- Upright pivot of a folding drone arm, turned by hand through 113 degrees at every flight day.
- Datum: middle of the hinge. Two fork arms reach from 14 to 28 mm above and below it; a knuckle fills the space between, less 0.2 mm at each side. All bores are reamed to 6.0 mm in filled nylon.
- Load: the unlocked arm with its drive, taken as 1 kg at 371 mm along the arm. In flight a separate lock without play holds the joint.
- It goes in from above, must not fall out, and must come out again for repair.
- Exposed to rain, fertiliser and crop spray.
- Needed: 9,000 a year.

Fertiliser and rain rule out plain steel, so the pin is 304 stainless, headed from wire and passivated. Heading forms the 9 x 1.5 mm head without turning away bar, which suits 9,000 a year. It can't form the clip's groove, which is turned in before the pin is passivated.

The shank is 5.95 mm, for 0.05 mm of play in the reamed bores. The hanging arm makes 9.81 x 0.371 = 3.6 N m, or 87 N at each fork arm's middle, 42 mm apart. Even with the full 21 mm as lever, the stress is 1,820 N mm / 20.7 mm³ = 88 MPa.

The fork is 56 mm high. The groove for a 5 mm E-clip starts 56.4 mm under the head, so 0.4 mm of end play keeps the fork from being pinched. A 2.5 mm tail supports the groove's lower side, and its end is chamfered to find the bores. The head is solid. A 4 mm hole in it, 5 mm deep, would serve nothing: it would open upward and run 3.5 mm into the shank, so rain and fertiliser would stand in it, dry to a strong brine and could pit the 304. For repair the pin is pushed up by its tail once the clip is off.

CAD program (build123d, mm):

```python
"""Hinge pin. z = 0 under the head."""

from build123d import *

PIN_D = 6
PIN_PLAY = 0.05
PIN_HEAD, PIN_HEAD_T, PIN_TAIL, PIN_END_PLAY = 9, 1.5, 2.5, 0.4  # the head is solid, so that no rain or spray stands in it
ECLIP_GROOVE = 5
LUG_Z = 28


def outline(corners, plane=Plane.XY):
    """A polygon on a plane, whichever way round its corners run."""
    turn = sum(a[0] * b[1] - a[1] * b[0] for a, b in zip(corners, corners[1:] + corners[:1]))
    with BuildSketch(plane) as sketch:
        Polygon(*(corners if turn > 0 else corners[::-1]), align=None)
    return sketch.sketch


def turned(profile, axis=Axis.Z, arc=360, start=45):
    """A solid of revolution from (along the axis, radius) corners."""
    with BuildPart() as solid:
        if axis == Axis.Z:
            revolve(outline([(r, z) for z, r in profile], Plane.XZ), axis, arc)
        else:
            revolve(outline(profile, Plane.XY.rotated((start, 0, 0))), axis, arc)
    return solid.part


PIN_GROOVE_Z, PIN_GROOVE_W = -2 * LUG_Z - PIN_END_PLAY, 0.8
PIN_END_Z = PIN_GROOVE_Z - PIN_GROOVE_W - PIN_TAIL

r, groove, end = (PIN_D - PIN_PLAY) / 2, ECLIP_GROOVE / 2, PIN_END_Z
with BuildPart() as pin:
    add(turned([(end, 0), (end, r - 0.5), (end + 0.5, r), (PIN_GROOVE_Z - PIN_GROOVE_W, r), (PIN_GROOVE_Z - PIN_GROOVE_W, groove), (PIN_GROOVE_Z, groove), (PIN_GROOVE_Z, r), (0, r), (0, PIN_HEAD / 2), (PIN_HEAD_T - 0.3, PIN_HEAD / 2), (PIN_HEAD_T, PIN_HEAD / 2 - 0.3), (PIN_HEAD_T, 0)]))

result = pin.part
```
